Design the pressure wall round the motor of a cryocooler. The motor is 86 mm in diameter and runs in helium, which flows along it to cool it. The strength case is 26 bar with a factor of 1.5 on yield. Outside is room air.

The barrel stands between two flat faces, 120 mm apart. Each face has a spigot 95.92 mm in diameter and 7 mm long. On each spigot a 2 mm O-ring sits in a groove with a 93 mm floor, between 2.3 and 5 mm from the face.

Eight tie bolts outside the barrel pull the two faces together and carry the 18.8 kN end load. Their inner edges lie on a 112 mm circle round the same axis. The cooler has a mass limit, so save weight. One per cooler, 400 a year.

The tie bolts take the end load, so this can be a plain tube that holds hoop stress and seals at its ends. It is turned from 6061-T6 tube: light, with little metal to cut away.

The bore is 96 mm. It fits both spigots and leaves a 5 mm ring round the motor for the gas. The wall is 3 mm, giving a hoop stress of 2.6 × 48 / 3 = 42 MPa, far below this alloy's yield of about 240 MPa. The 102 mm outside stays 5 mm clear of the tie bolts.

Each mouth opens to 97.2 mm over 1.7 mm, a cone of about 20 degrees. It presses the O-ring into its groove as the spigot enters, where a square edge would cut it. The cone ends before the groove begins, so the ring seals on the plain bore. It leaves an end face 2.4 mm wide for the clamping: 18,800 / 751 mm² = 25 MPa.

CAD program (FreeCAD, mm):

```python
"""Motor barrel."""

import FreeCAD as App
import Part
from FreeCAD import Vector

FRONT_X = 35
LEAD_IN = 0.6
LEAD_L = 1.7
FLANGE_T = 10
COVER_X = 165
BARREL_D, BARREL_BORE = 102, 96
BARREL_X = FRONT_X + FLANGE_T


def disc(d, z0, z1):
    return Part.makeCylinder(d / 2, z1 - z0, Vector(0, 0, z0))


def lead_in(d, z, way=-1):
    """A cone of 20 degrees, over which an O-ring enters the bore that starts at z."""
    return Part.makeCone(d / 2 + LEAD_IN, d / 2, LEAD_L, Vector(0, 0, z), Vector(0, 0, way))


length = COVER_X - BARREL_X
barrel = disc(BARREL_D, 0, length)
barrel = barrel.cut(disc(BARREL_BORE, 0, length))
barrel = barrel.cut(lead_in(BARREL_BORE, 0, 1))
barrel = barrel.cut(lead_in(BARREL_BORE, length))

result = barrel.removeSplitter()
Part.show(result)
```
